Rear half of a toy robot's left upper arm, silver, 60,000 a year. Origin: the shoulder axis, which runs along y; y counts from the robot's centreline, x forward, z up. The seam is x = 0.

- Front half: 4.6 mm screw posts end at (x, y, z) = (3, 60.5, −4) and (−1, 60.5, −28).
- Shoulder clutch: two 22 mm discs, 2.1 mm apart from y = 39.3, grip the arm between them with 22 N, round 12 mm hubs. The arm slips at 0.1 N·m. A 14 mm spring cup on the same axis ends at y = 54.4.
- Shoulder barrel, fixed in the torso: 30.4 mm in diameter on the same axis, ends at y = 39. The arm turns clear of it.
- Lens: 24.6 mm, flange 27.4 mm, centred on (0, 56.5, 0), tilted 47° outward from vertical.
- Forearm: elbow axis along y at z = −51, in a slot 10.1 mm wide centred on y = 61.3. Journal 8.35 mm with an O-ring; cheek radius 14.7. A 5 mm stop pin at 11.5 mm radius gives 0 to 70°.

A child may pull the hand with 30 N.

The clutch grips this part's own wall, so that wall is 2 mm thick and left bare when the outside is sprayed silver. It is flat in each half, but leans 0.7° from the seam for draft. That is 0.12 mm over the 9.6 mm radius of the friction faces, so the inner disc bears at the seam and the outer one near its rim. ABS moulds the ball, box and elbow tongue in one piece, drawn backward.

A single 2 mm bearing would let the arm tilt. A 1.6 mm web therefore carries the spring cup as a second journal, 13 mm further out. Each bore is half in this part and half in the front one, with 0.25 mm of play, so the halves close round the finished clutch.

The shoulder is a ball of 19 mm radius. An opening in it traps the lens by its flange. Below, the tongue is 9.6 mm thick in the 10.1 mm slot, with scoops for the forearm's cheeks. A web inside the tongue bears on the O-ring with its 8.6 mm bore, and a slot in the tongue's lower edge ends the elbow's travel.

Two screw tubes open to the rear, with wells for the heads.

The model, in FreeCAD:

```python
"""Left upper arm rear."""

import math
import FreeCAD as App
import Part
from FreeCAD import Vector

WALL = 2
MID = WALL / 2
DRAFT = 1
BOSS_DRAFT = 0.7
SHUT_OFF = 3  # lean of an opening's sides where the core shuts on the cavity
RIB = 1.4
CORNER = 1
ROOT = 0.5
PLAY = 0.25  # on the diameter of a moulded pivot
FAR = 400
CLEARANCE = 2.5
HEAD_BORE = 4.8
TUBE, POST, GRIP, SPIGOT = 7.2, 4.6, 1.6, 0.8
SIDES = 1, -1
ARM_Y = 61.3
UPPER_ARM = 51
ELBOW_BEND = 70
BARREL_R = 15.2
BALL_Y, BALL_R, BALL_FACE = 56.5, 19, 39.3
COLLAR, COLLAR_HALF = [(45.5, -11), (47, -21.5, 1.5), (70.6, -20.3, 1.5), (70.6, -8)], 13.4
ARM_BOX, ARM_HALF = [(48, -14), (53.8, -45), (70, -45), (69.3, -14)], 12
TONGUE_R, TONGUE_HALF, ELBOW_BORE = 14.2, 4.8, 8.6
LENS_R = 12.3
LENS_TILT = 47
LENS_FOOT = 9
ARM_SCREWS = [(60.5, -4, 3), (60.5, -28, -1)]
SHAFT_END = 53.2
CLUTCH_D = 22
CLUTCH_HUB = 12
CUP_D = 14
CUP_FLOOR = 1.2
CUP_SOCKET = 1.2
ELBOW_R = 14.7
ELBOW_STOP_R = 11.5
ELBOW_STOP = 5


def spot(axis, u, v, w):
    """The point (u, v) of an outline that lies at w along the axis."""
    return Vector(*{"x": (w, u, v), "y": (u, w, v), "z": (u, v, w)}[axis])


def corners(points):
    return [(Vector(p[0], p[1], 0), p[2] if len(p) > 2 else 0) for p in points]


def both(half):
    """An outline that is symmetric about u = 0, from one of its halves."""
    return [*half, *[(-p[0], *p[1:]) for p in half[::-1] if p[0]]]


def oblong(u0, u1, v0, v1):
    return [(u0, v0), (u1, v0), (u1, v1), (u0, v1)]


def flared(u0, u1, v0, v1):
    """An opening across the seam u = 0, whose sides lean outward from both ends to the seam."""
    lean = max(-u0, u1) * slope(SHUT_OFF)
    return [(u0, v0), (0, v0 - lean), (u1, v0), (u1, v1), (0, v1 + lean), (u0, v1)]


def polar(radius, angle, centre=(0, 0)):
    return centre[0] + radius * math.cos(math.radians(angle)), centre[1] + radius * math.sin(math.radians(angle))


def slope(angle):
    return math.tan(math.radians(angle))


def inset(points, by):
    """The outline moved inward by one distance."""
    c, n = corners(points), len(points)
    hand = math.copysign(1, sum(c[k - 1][0].cross(c[k][0]).z for k in range(n)))
    out = []
    for k, (p, radius) in enumerate(c):
        a, b = (p - c[k - 1][0]).normalize(), (c[(k + 1) % n][0] - p).normalize()
        turn = a.cross(b).z * hand
        move = (b - a) * (by / turn)
        out.append((p.x + move.x, p.y + move.y, radius and max(radius - math.copysign(1, turn) * by, 0.4)))
    return out


def outline(axis, points, w):
    """Lines and corner arcs."""
    c, n = corners(points), len(points)
    arcs = []
    for k, (p, radius) in enumerate(c):
        a, b = (p - c[k - 1][0]).normalize(), (c[(k + 1) % n][0] - p).normalize()
        half = a.getAngle(b) / 2
        run = radius * math.tan(half)
        bulge = (b - a).normalize() * (run * math.tan(half / 2)) if run > 1e-6 else Vector()
        arcs.append([spot(axis, q.x, q.y, w) for q in (p - a * run, p + bulge, p + b * run)])
    edges = []
    for arc, following in zip(arcs, arcs[1:] + arcs[:1]):
        if (arc[0] - arc[2]).Length > 1e-6:
            edges.append(Part.Arc(*arc).toShape())
        edges.append(Part.LineSegment(arc[2], following[0]).toShape())
    return Part.Wire(edges)


def prism(axis, points, w0=-FAR, w1=FAR, draft=0):
    """An extrusion from w0 to w1 that narrows by its draft."""
    if draft:
        end = inset(points, abs(w1 - w0) * slope(draft))
        return Part.makeLoft([outline(axis, points, w0), outline(axis, end, w1)], True, True)
    return Part.Face(outline(axis, points, w0)).extrude(spot(axis, 0, 0, w1 - w0))


def pad(axis, points, w0, w1, edge, draft=DRAFT):
    """Half a shell from its seam w0 to its face w1, with a rounded edge."""
    solid = prism(axis, points, w0, w1, draft)
    face = min(solid.Faces, key=lambda f: abs(f.CenterOfMass.dot(spot(axis, 0, 0, 1)) - w1))
    return solid.makeFillet(edge, face.Edges) if edge > 0.5 else solid


def cushion(axis, points, half, edge, t=0):
    """Two pads back to back about w = 0."""
    one = pad(axis, inset(points, t), 0, half - t, edge - t)
    return one.fuse(one.mirror(Vector(), spot(axis, 0, 0, 1))).removeSplitter()


def rod(axis, at, d, w0, w1, draft=0):
    """A round feature of diameter d at w0 that widens toward w1 by its draft."""
    length = abs(w1 - w0)
    if draft:
        solid = Part.makeCone(d / 2, d / 2 + length * slope(draft), length)
    else:
        solid = Part.makeCylinder(d / 2, length)
    x_dir, z_dir = spot(axis, 0.6, 0.8, 0), spot(axis, 0, 0, math.copysign(1, w1 - w0))
    turn = App.Rotation(x_dir, z_dir.cross(x_dir), z_dir, "ZXY")
    solid.Placement = App.Placement(spot(axis, at[0], at[1], w0), turn)
    return solid


def turned(axis, profile, at=(0, 0)):
    """A revolve of (radius, w) corners about the axis."""
    origin, x_dir, z_dir = spot(axis, at[0], at[1], 0), spot(axis, 0.6, 0.8, 0), spot(axis, 0, 0, 1)
    points = [origin + x_dir * r + z_dir * w for r, w in profile]
    return Part.Face(Part.makePolygon(points + points[:1])).revolve(origin, z_dir, 360)


def slab(axis, w0, w1):
    return prism(axis, oblong(-FAR, FAR, -FAR, FAR), w0, w1)


def rib(axis, u0, u1, v0, v1, tip, root):
    """A rib that has these sizes at its tip and thickens toward its root."""
    return prism(axis, oblong(u0, u1, v0, v1), tip, root, -BOSS_DRAFT)


def tubes(axis, screws, root):
    """Screw tubes that stand on the wall toward root, each ending in a spigot round its post."""
    return [rod(axis, s, TUBE, s[2] - math.copysign(SPIGOT, root - s[2]), root, BOSS_DRAFT) for s in screws]


def tube_bores(axis, screws, root):
    """Spigot seat, clearance hole and well for the head."""
    out = []
    for u, v, meet in screws:
        way, seat = math.copysign(1, root - meet), POST / 2 + 0.1
        steps = [(0, -2), (seat + 0.3, -2), (seat + 0.3, -SPIGOT), (seat, -SPIGOT + 0.3), (seat, 0), (CLEARANCE / 2, 0), (CLEARANCE / 2, GRIP), (HEAD_BORE / 2, GRIP),
                 (HEAD_BORE / 2 + abs(root - meet) * slope(BOSS_DRAFT), abs(root - meet)), (0, abs(root - meet))]
        out.append(turned(axis, [(r, meet + way * w) for r, w in steps], (u, v)))
    return out


def within(features, room):
    """Features cut off where they leave the room."""
    return [solid for feature in features for solid in feature.common(room).Solids]


def wedge(half, reach=40):
    """A slab about y = 0 that thins both ways from the seam at x = 0."""
    thin = half - reach * slope(BOSS_DRAFT)
    return prism("z", both([(0, -half), (reach, -thin), (reach, thin), (0, half)]))


def ball(t=0):
    radius, face = BALL_R - t, BALL_FACE + t
    top, side = Vector(0, BALL_Y + radius, 0), Vector(radius, BALL_Y, 0)
    rim, foot = Vector(BARREL_R - 0.8 - t * 1.1, face - 1, 0), Vector(0, face - 1, 0)
    # the flank leaves the ball along -y and ends at the rim
    run = rim - side
    flank_r = -run.Length ** 2 / (2 * run.x)
    sweep = math.degrees(math.atan2(run.y, run.x + flank_r))
    profile = Part.Face(Part.Wire([
        Part.Arc(top, Vector(*polar(radius, 45, (0, BALL_Y)), 0), side).toShape(),
        Part.Arc(side, Vector(*polar(flank_r, sweep / 2, (radius - flank_r, BALL_Y)), 0), rim).toShape(),
        Part.LineSegment(rim, foot).toShape(),
        Part.LineSegment(foot, top).toShape(),
    ]))
    profile.rotate(Vector(), Vector(0, 1, 0), 77)
    solid = profile.revolve(Vector(), Vector(0, 1, 0), 360)
    return solid.common(wedge(50).translated(Vector(0, face + 50, 0)))


def upper_arm_skin(t=0):
    tongue = rod("y", (0, -UPPER_ARM), 2 * (TONGUE_R - t), 50, 70).common(wedge(TONGUE_HALF - 0.8 * t).translated(Vector(0, ARM_Y, 0)))
    skin = ball(t).fuse(cushion("x", COLLAR, COLLAR_HALF, 1.3, t))
    return skin.fuse(cushion("x", ARM_BOX, ARM_HALF, 2.6, t)).fuse(tongue).removeSplitter()


SPRING_SEAT = SHAFT_END - CUP_SOCKET
CUP_END = SHAFT_END + CUP_FLOOR
LENS_PLACE = App.Placement(Vector(0, BALL_Y, 0), App.Rotation(Vector(1, 0, 0), -LENS_TILT))


def upper_arm_notches():
    """Openings in the seam: the bores for clutch hubs and spring cup, lens, the scoops for the forearm's cheeks, the elbow bore and the slot of its stop."""
    elbow = (0, -UPPER_ARM)
    reach, drop = polar(ELBOW_STOP_R, 90 - ELBOW_BEND / 2)
    scoops = [rod("y", elbow, 2 * ELBOW_R + 3.4, ARM_Y + side * (TONGUE_HALF + 0.02), ARM_Y + side * 15).common(slab("z", -UPPER_ARM + 5, 0)) for side in SIDES]
    lens = rod("z", (0, 0), 2 * LENS_R + 0.2, LENS_FOOT + 1, 22).transformed(LENS_PLACE.toMatrix())
    return [rod("y", (0, 0), CLUTCH_HUB + PLAY, BALL_FACE - 1, BALL_FACE + 3), lens,
            rod("y", (0, 0), CUP_D + PLAY, SPRING_SEAT - 1, CUP_END + 1), rod("y", elbow, ELBOW_BORE, ARM_Y - 6, ARM_Y + 6), *scoops,
            prism("y", flared(-reach - ELBOW_STOP / 2 - 0.04, reach + ELBOW_STOP / 2 + 0.04, -UPPER_ARM - 16, -UPPER_ARM - drop + ELBOW_STOP / 2 + 0.3), ARM_Y - 6, ARM_Y + 6)]


def make_left_upper_arm_rear():
    room = upper_arm_skin(MID)
    part = upper_arm_skin().cut(upper_arm_skin(WALL)).common(slab("x", -FAR, 0)).removeSplitter()

    # the corner round the floor of the ball's cavity
    floor = [e for e in part.Edges
             if BALL_FACE + MID < e.CenterOfMass.y < BALL_FACE + 2 * WALL and e.CenterOfMass.x < -1]
    part = part.makeFillet(CORNER, floor)

    lens_rest = rib("x", -2.5, 2.5, LENS_FOOT - 0.15 - RIB, LENS_FOOT - 0.15, -(LENS_R - 1.5), -20).transformed(LENS_PLACE.toMatrix())
    brake_web = rib("x", ARM_Y - 0.8, ARM_Y + 0.8, -UPPER_ARM - 8, -UPPER_ARM + 6.5, 0, -16)
    tongue_roots = [rib("x", *sorted((ARM_Y + side * (TONGUE_HALF - 2), ARM_Y + side * (TONGUE_HALF - 0.25))), -UPPER_ARM + 7, -UPPER_ARM + 31, 0, -14) for side in SIDES]
    root_tie = rib("x", ARM_Y - 4, ARM_Y + 4, ARM_SCREWS[1][1] - RIB, ARM_SCREWS[1][1] + RIB, 0, -14)
    cup_web = rib("x", CUP_END - 0.4 - GRIP, CUP_END - 0.4, -CLUTCH_D / 2, CLUTCH_D / 2, 0, -20)
    features = [lens_rest, brake_web, root_tie, cup_web, *tongue_roots] + tubes("x", ARM_SCREWS, -20)
    part = part.fuse(within(features, room)).removeSplitter()

    # the roots of the cup web
    cup_y = CUP_END - 0.4 - GRIP / 2
    roots = [e for e in part.Edges
             if e.Length > CLUTCH_D / 2 and abs(e.CenterOfMass.y - cup_y) < GRIP
             and abs(e.CenterOfMass.z) < CLUTCH_D / 4 and e.CenterOfMass.x < -CLUTCH_D / 2]
    part = part.makeFillet(ROOT, roots)

    # the roots of the brake web
    roots = [e for e in part.Edges
             if abs(e.CenterOfMass.y - ARM_Y) < 2
             and e.CenterOfMass.z < -UPPER_ARM + 3 and e.CenterOfMass.x < -10]
    part = part.makeFillet(ROOT, roots)

    part = part.cut(tube_bores("x", ARM_SCREWS, -20))
    return part.cut(upper_arm_notches()).removeSplitter()


result = make_left_upper_arm_rear()
Part.show(result)
```
